The moving core of a sprung suction pad joins the cup, a side air fitting and a sliding guide. Heights run upward from the cup's top face.

- Cup socket: ø8, 2 mm deep. Washer on the face: 8.4 mm bore, 15.5 mm outside, 1.6 thick.
- Cup screw: ø7 shoulder whose 90° end stops at ø6, -0.5 mm; M6 x 1 thread up to 5.5 mm.
- Fitting: M5 x 0.8, square to the axis at 8.6 mm; flat seat for a ø6.8 gasket, 4 mm from the axis; stud 3.9 mm deep; ø8 body from 4.5 mm outward.
- Brass guide: 6.5 mm hexagonal bore, 10.5 mm deep. Its mouth is at 17.2 mm, and at 13.2 after 4 mm of travel, where it must stop.
- Spring, and a ø4.92 stem with a 7 mm M4 stud (first 2 mm plain), seat at 23 mm.
- Pull 42 N. No air may leak upward.
- 20,000 a year.

Stainless 303 slides well on greased brass and turns cleanly. The upper end is a hexagon 6.42 mm across flats, 0.08 under its guide, so the port cannot swing. The block below it is 10 mm across flats and ends at 13.2 mm, where it meets the guide's mouth. Both hexagons are milled in one clamping, which keeps port and guide in line.

A flat of the block is only 5.7 mm wide. A spot face 1 mm deep widens it to 6.9, enough for the whole gasket. It is ø8.2, to clear the fitting's ø8 body, which sinks in by 0.5 mm.

At the bottom a ø8.3 pilot enters the cup's socket by 2 mm, and the 1.6 mm above that centres the washer. Its ø7.1 bore ends in the screw's metal seat.

The air turns from the M6 hole into the side port. About 1.4 mm of solid metal separates the port's thread from the M4 hole above, so the slide needs no seal. A reamed ø4.03 register, 2 mm deep, centres the stem.

The model, in build123d:

```python
"""Plunger. The cup's top is at z = 0; the port looks along +x."""

import math
from build123d import *

M4 = (4, 0.7)
M5 = (5, 0.8)
M6 = (6, 1)
DRILL_POINT = 118
EDGE, SMALL_EDGE = 0.3, 0.1  # edge breaks and lead-ins
SOCKET_DEPTH = 2
WEB = 3
SHOULDER_L = 4
SQUEEZE = 0.5  # of the web, the cup's rubber below its socket; a sixth
HEAD_Z = SQUEEZE - WEB - SOCKET_DEPTH
SEAT_Z = HEAD_Z + SHOULDER_L
WASHER_T = 1.6
SMALL_WASHER = (8.4, 15.5)  # bore and outside diameter; it lies on the cup's top
SPIGOT_L, SPIGOT_PLAY = WASHER_T, 0.1  # in its washer
PILOT_D, PILOT_L, PILOT_EDGE = SMALL_WASHER[0] - SPIGOT_PLAY, SOCKET_DEPTH, 0.2
PILOT_BORE = 7.1  # round the screw's shoulder; it keeps the rubber off the seat
M6_DEPTH, M6_DRILL_DEPTH = 7, 8.9
BLOCK_AF, BLOCK_H, BLOCK_CORNERS = 10, 11.6, 11.5
PORT_Z = SPIGOT_L + 7
SHAFT_AF, SHAFT_CORNERS = 6.5, 7.3
SHAFT_L = 9.8
SLIDE_PLAY = 0.08  # off the shaft and the stop screw's stem
SPOT_FACE_D, SPOT_FACE_DEPTH = 8.2, 1  # widens the flat to 6.9, a seat under the whole gasket
PORT_TAP_DEPTH, PORT_DRILL_DEPTH = 5.2, 6.5  # below the seat
PORT_SEAT = BLOCK_AF / 2 - SPOT_FACE_DEPTH
REGISTER_D, REGISTER_DEPTH = 4.03, 2  # reamed in line with the shaft; it centres the stop screw
M4_DEPTH, M4_DRILL_DEPTH = 8.2, 9.5
BLOCK_TOP = SPIGOT_L + BLOCK_H
SHAFT_TOP = BLOCK_TOP + SHAFT_L


def core_d(thread):
    """Tap drill."""
    return thread[0] - thread[1]


def half_section(*points):
    """A closed outline of (radius, z), to revolve."""
    with BuildSketch(Plane.XZ) as sketch:
        Polygon(*points, align=None)
    return sketch.sketch


def flats(across, z, turn=0):
    """What is cut away round a hexagon."""
    with BuildSketch(Plane.XY.offset(z)) as sketch:
        Circle(across)
        RegularPolygon(across / 2, 6, major_radius=False, rotation=turn, mode=Mode.SUBTRACT)
    return sketch.sketch


def tapped_hole(thread, depth, drilled, mouth=SMALL_EDGE):
    """A blind tapped hole from z = 0 upward, with its countersink and the drill's point."""
    r, core = thread[0] / 2, core_d(thread) / 2
    point = core / math.tan(math.radians(DRILL_POINT / 2))
    start = [(r + mouth, 0), (r, mouth)] if mouth else [(r, 0)]
    with BuildPart() as hole:
        revolve(half_section((0, 0), *start, (r, depth), (core, depth), (core, drilled), (0, drilled + point)), Axis.Z)
    return hole.part


def screw_seat():
    """The bore of the pilot, from its mouth to the cone on which the cup screw stops: (radius, z)."""
    r, bore = M6[0] / 2, PILOT_BORE / 2
    return [(bore + SMALL_EDGE, -PILOT_L), (bore, SMALL_EDGE - PILOT_L), (bore, SEAT_Z - (bore - r)), (r, SEAT_Z)]


def pilot():
    """The plunger's lower end, from the axis through the screw's seat to the pilot's outside: (radius, z)."""
    return [(0, SEAT_Z), *screw_seat()[::-1], (PILOT_D / 2 - PILOT_EDGE, -PILOT_L), (PILOT_D / 2, PILOT_EDGE - PILOT_L)]


def cup_thread():
    """The tapped hole behind the screw's seat."""
    return Pos(0, 0, SEAT_Z) * tapped_hole(M6, M6_DEPTH - SEAT_Z, M6_DRILL_DEPTH - SEAT_Z, 0)


block, shaft = BLOCK_CORNERS / 2, SHAFT_CORNERS / 2
with BuildPart() as plunger:
    revolve(half_section(
        *pilot(), (PILOT_D / 2, SPIGOT_L), (block, SPIGOT_L), (block, BLOCK_TOP - EDGE), (block - EDGE, BLOCK_TOP),
        (shaft, BLOCK_TOP), (shaft, SHAFT_TOP - EDGE), (shaft - EDGE, SHAFT_TOP), (0, SHAFT_TOP)), Axis.Z)
    extrude(flats(BLOCK_AF, SPIGOT_L, 30), BLOCK_H, mode=Mode.SUBTRACT)
    extrude(flats(SHAFT_AF - SLIDE_PLAY, BLOCK_TOP, 30), SHAFT_L, mode=Mode.SUBTRACT)
    add(cup_thread(), mode=Mode.SUBTRACT)
    with Locations(Plane((PORT_SEAT, 0, PORT_Z), z_dir=(-1, 0, 0))):
        Cylinder(SPOT_FACE_D / 2, BLOCK_AF, align=(Align.CENTER, Align.CENTER, Align.MAX), mode=Mode.SUBTRACT)
        add(tapped_hole(M5, PORT_TAP_DEPTH, PORT_DRILL_DEPTH, 0), mode=Mode.SUBTRACT)
    with Locations(Plane.XY.offset(SHAFT_TOP).rotated((180, 0, 0))):
        add(tapped_hole(M4, M4_DEPTH, M4_DRILL_DEPTH), mode=Mode.SUBTRACT)
    with Locations((0, 0, SHAFT_TOP)):
        Hole(REGISTER_D / 2, REGISTER_DEPTH)

result = plunger.part
```
